- Closes the body of a palm-sized toy quadcopter from above and keeps its motors down in a 1 m drop.
- Datum: craft centre at floor level, z up, nose toward -y.
- Lower shell: rim at z 12.7, 27.2 mm square, diagonal arms 9.5 mm wide.
- Motors at (±20, ±20): 6.0 mm cans, tops at z 15.2. Rotating hubs, 3.3 mm across, start at z 16.2; blades sweep above z 19.
- Board: top at z 11.9. 1.4 mm screws come up through it at radius 20.5 on the diagonals, tips at z 14.9.
- Guard: a lip of 8.2 mm bore round the outer side of each motor, z 14.3 to 16, pushed on from below. It must not slip back down.
- Canopy: 15.6 mm wide, on top, with 1.4 mm studs at (±2.6, 7.4) and (0, -10.5).
- USB mouth, 7.9 mm wide, in the -x wall, up to z 14.5; switch knob, 3.1 mm wide with 1.5 travel, rear, up to z 13.9.
- 300,000 a year.

Everything joins this shell from above or below, so it is an open ABS tray with 1 mm walls that leaves its mould without slides.

- **Motors:** a collar closes over each can. Four small stops sit 0.2 mm above its rim, so a crash can't drive the motor out. A 4.2 mm hole clears the turning hub, and the collar's top at z 17.4 stays below the blades.
- **Guard:** a nib on the outside of each collar stands 0.6 mm proud. It has a ramp below and a flat top at z 14.2, so the lip rides up over it and stays.
- **Screws:** 3 mm bosses with 1.1 mm pilots press on the board. The rim starts at z 12.8, 0.1 mm above the lower shell, so the clamping force goes through the board.
- **Canopy:** a raised pad, 0.25 mm high, is cut out to its outline and locates it. A 10 x 13 mm opening underneath saves weight.

The model, in build123d:

```python
"""Upper shell."""

import functools
import math
from build123d import *

MOTOR_PITCH = 40
ARM = MOTOR_PITCH / math.sqrt(2)
DRAFT = 1
PLAY = 0.1  # a side, between mouldings that clip together
MOTOR_D, MOTOR_L, MOTOR_Z = 6, 12, 3.2
MOTOR_TOP = MOTOR_Z + MOTOR_L
BODY_HALF, ARM_HALF = 13.6, 4.75
SEAM, SEAM_GAP = 12.7, 0.1  # the shells seat on the board, not on their rims
ARM_SHOULDER = 1  # here an arm steps in to the round of its collar, so that the guard's lip can slide up it
SCREW_AT = 20.5
SCREW_PILOT_D = 1.1
UPPER_WALL, DECK, BEVEL_W, BEVEL_H = 1, 16.3, 1, 1.3
DROOP, DROOP_FROM = 1.1, 5.8  # the arms fall toward the motors
RIDGE_H, RIDGE_W, PAD_HALF_X, PAD_HALF_Y = 0.25, 1.6, 8.4, 9.3
COLLAR_R, COLLAR_TOP, COLLAR_ROUND, COLLAR_HOLE_R = 4, 17.4, 1.2, 2.1
NIB_R, NIB_W, NIB_Z, NIB_TOP = 4.6, 2.4, 13.9, 14.2  # the barb that the guard's lip snaps over
UPPER_BOSS_D, PILOT_TOP, STOP_W = 3, 15.7, 0.8
DECK_HOLE_W, DECK_HOLE_L, DECK_HOLE_Y = 10, 13, -1.5  # saves weight under the canopy
TONGUE_Z = 10.85
CANOPY_TOP = 18.3
PLAN_Y = [10.6, 7.3, 2, -3, -8.5, -13.7, -16.2, -18.2]
PLAN_X = {TONGUE_Z: [4.6, 6.5, 7.7, 8, 7.6, 6.4, 4.3, 2.7], DECK: [4.4, 6.3, 7.5, 7.8, 7.3, 5.7, 4.1, 2.6], CANOPY_TOP: [3.9, 5.6, 6.6, 6.7, 6, 4.7, 3.8, 2.5]}
CANOPY_STUDS = [(-2.6, 7.4), (2.6, 7.4), (0, -10.5)]
STUD_HOLE_D = 1.6
ROTORS = [("front right", -45, 63, -1), ("rear right", 45, 156, 1), ("rear left", 135, 60, -1), ("front left", 225, 124, 1)]
BOARD_Z = 11.1
BOARD_T = 0.8
BOARD_TOP = BOARD_Z + BOARD_T
USB_W = 7.4
USB_H = 2.35
USB_FLARE = 0.25
SWITCH_TRAVEL = 1.5
SLIDER_GAP = 0.15
KNOB_W = 3.1
KNOB_H = 1.85
UP = (Align.CENTER, Align.CENTER, Align.MIN)


def lean(height, angle=DRAFT):
    return height * math.tan(math.radians(angle))


def mirrored(profile, wider=0):
    """A whole section from its right half, given as (half width, z) from the bottom up."""
    return [(w + wider, z) for w, z in profile] + [(-w - wider, z) for w, z in reversed(profile)]


def turned(profile):
    """A solid of revolution about z from (radius, z), bottom to top."""
    with BuildPart() as solid:
        with BuildSketch(Plane.XZ):
            Polygon((0, profile[0][1]), *profile, (0, profile[-1][1]), align=None)
        revolve(axis=Axis.Z)
    return solid.part


def bar(profile, start, end):
    """A bar along x with the given half section."""
    with BuildPart() as solid:
        with BuildSketch(Plane.YZ.offset(start)):
            Polygon(*mirrored(profile), align=None)
        extrude(amount=end - start, dir=(1, 0, 0))
    return solid.part


def arm_end(profile, back):
    """A round end about z, whose sides run straight back along -x."""
    with BuildPart() as solid:
        add(turned(profile))
        split(bisect_by=Plane.YZ, keep=Keep.TOP)
        if back:
            add(bar(profile, -back, 0))
    return solid.part


def centre_block(profile):
    """The square middle of a shell, with the same edge as its arms."""
    wide = [(w + BODY_HALF - ARM_HALF, z) for w, z in profile]
    with BuildPart() as solid:
        add(bar(wide, -ARM, ARM))
        add(bar(wide, -ARM, ARM), rotation=(0, 0, 90), mode=Mode.INTERSECT)
    return solid.part


def slab(outline, half, plane=Plane.XZ):
    """A side outline, extruded to both sides."""
    with BuildPart() as solid:
        with BuildSketch(plane):
            Polygon(*outline, align=None)
        extrude(amount=half, both=True)
    return solid.part


def arm_up_to(x):
    """All of an arm on the body's side of a face across it, which is drafted both ways from x at the seam."""
    return slab([(-ARM, 0), (x - lean(SEAM), 0), (x, SEAM), (x - lean(SEAM), 2 * SEAM), (-ARM, 2 * SEAM)], 2 * ARM_HALF)


def on_arms(radius=ARM):
    return PolarLocations(radius, 4, ROTORS[0][1])


def lever_slot():
    """Room for the slider's knob, through the rear wall."""
    with BuildPart() as slot:
        with Locations((0, BODY_HALF, BOARD_TOP)):
            Box(KNOB_W + SWITCH_TRAVEL + 0.6, 2.4, KNOB_H + SLIDER_GAP + 0.2, align=UP)
    return slot.part


def charge_port():
    """Room for the mouth of the USB socket, through the -x wall."""
    with BuildPart() as port:
        with Locations((-BODY_HALF, 0, BOARD_TOP + USB_H / 2)):
            Box(2.6, USB_W + 2 * (USB_FLARE + PLAY), USB_H + 2 * (USB_FLARE + PLAY))
    return port.part


def upper_section(wall=0, drop=0):
    rim, knee, top = SEAM + SEAM_GAP, DECK - BEVEL_H - drop - wall / 3, DECK - drop - wall
    at_knee = ARM_HALF - wall - lean(knee - rim)
    return [(ARM_HALF - wall, rim), (at_knee, knee), (at_knee - (top - knee) * BEVEL_W / BEVEL_H, top)]


def upper_arm(wall=0):
    with BuildPart() as arm:
        for x, drop in ((-ARM, 0), (-DROOP_FROM, 0), (0, DROOP)):
            with BuildSketch(Plane.YZ.offset(x)):
                Polygon(*mirrored(upper_section(wall, drop)), align=None)
        loft(ruled=True)
    return arm.part


def collar_room():
    bore = MOTOR_D / 2 + PLAY
    with BuildPart() as room:
        add(turned([(bore, SEAM + SEAM_GAP), (bore - lean(COLLAR_TOP - 1.5 - SEAM, DRAFT * 0.8), COLLAR_TOP - 1.5), (bore - 0.5, COLLAR_TOP - UPPER_WALL)]))
        # Four stops over the rim of the can
        with Locations((0, 0, MOTOR_TOP + 2 * PLAY)), PolarLocations(COLLAR_HOLE_R + 0.05, 4, 45):
            Box(2, STOP_W, 2, align=(Align.MIN, Align.CENTER, Align.MIN), mode=Mode.SUBTRACT)
    return room.part


@functools.cache
def upper_room():
    """All that is hollow in the upper shell and open to the bottom."""
    with BuildPart() as room:
        add(centre_block(upper_section(UPPER_WALL)))
        with on_arms():
            add(upper_arm(UPPER_WALL))
            add(collar_room())
        add([lever_slot(), charge_port()])
    return room.part


def half_plan(points, z):
    """A face symmetric about x = 0, whose right side is a spline through the points."""
    with BuildSketch(Plane.XY.offset(z)) as face:
        with BuildLine():
            right = Spline(*points)
            left = Spline(*[(-x, y) for x, y in points])
            Line(right @ 0, left @ 0)
            Line(right @ 1, left @ 1)
        make_face()
    return face.sketch


def canopy_plan(z, inset=0):
    return half_plan([(x - inset, y) for x, y in zip(PLAN_X[z], PLAN_Y)], z)


@functools.cache
def make_upper_shell():
    with BuildPart() as ridges:
        with BuildSketch(Plane.XY.offset(DECK)):
            Rectangle(2 * PAD_HALF_X, 2 * PAD_HALF_Y)
        extrude(amount=RIDGE_H)
        fall = DROOP * (DROOP_FROM - COLLAR_R + 0.5) / DROOP_FROM
        ridge = slab([(-ARM, DECK), (-ARM, DECK + RIDGE_H), (-DROOP_FROM, DECK + RIDGE_H), (0.5 - COLLAR_R, DECK + RIDGE_H - fall), (0.5 - COLLAR_R, DECK - 0.7), (-DROOP_FROM, DECK)], RIDGE_W / 2)
        with on_arms():
            add(ridge)
        extrude(canopy_plan(DECK, -PLAY), amount=1, dir=(0, 0, 1), mode=Mode.SUBTRACT)  # the canopy's seat
    with BuildPart() as end:
        add(arm_end(upper_section(0, DROOP), 0))
        add(arm_up_to(ARM_SHOULDER), mode=Mode.INTERSECT)
        add(turned([(COLLAR_R, SEAM + SEAM_GAP), (COLLAR_R, NIB_TOP), (COLLAR_R - lean(COLLAR_TOP - NIB_TOP), COLLAR_TOP)]))
        fillet(end.edges().group_by(Axis.Z)[-1], COLLAR_ROUND)
        with BuildPart():  # the nib, with a ramp underneath
            add(turned([(COLLAR_R, SEAM + SEAM_GAP), (NIB_R, NIB_Z), (NIB_R, NIB_TOP)]))
            add(bar([(NIB_W / 2, SEAM), (NIB_W / 2, NIB_TOP)], 0, 2 * NIB_R), mode=Mode.INTERSECT)
    with BuildPart() as shell:
        add(centre_block(upper_section()))
        with on_arms():
            add(upper_arm())
            add(end.part)
        add(ridges.part)
        add(upper_room(), mode=Mode.SUBTRACT)
        with on_arms(SCREW_AT):
            add(turned([(UPPER_BOSS_D / 2, BOARD_TOP), (UPPER_BOSS_D / 2 + lean(DECK - BOARD_TOP), DECK - 0.5)]))
            add(turned([(SCREW_PILOT_D / 2 + 0.2, BOARD_TOP), (SCREW_PILOT_D / 2, BOARD_TOP + 0.3), (SCREW_PILOT_D / 2, PILOT_TOP)]), mode=Mode.SUBTRACT)
        with BuildSketch(Plane.XY.offset(COLLAR_TOP)):
            with on_arms():
                Circle(COLLAR_HOLE_R)
            with Locations((0, DECK_HOLE_Y)):
                RectangleRounded(DECK_HOLE_W, DECK_HOLE_L, 2)
            with Locations(*CANOPY_STUDS):
                Circle(STUD_HOLE_D / 2)
        extrude(amount=DECK - UPPER_WALL - COLLAR_TOP, mode=Mode.SUBTRACT)
    return shell.part


result = make_upper_shell()
```
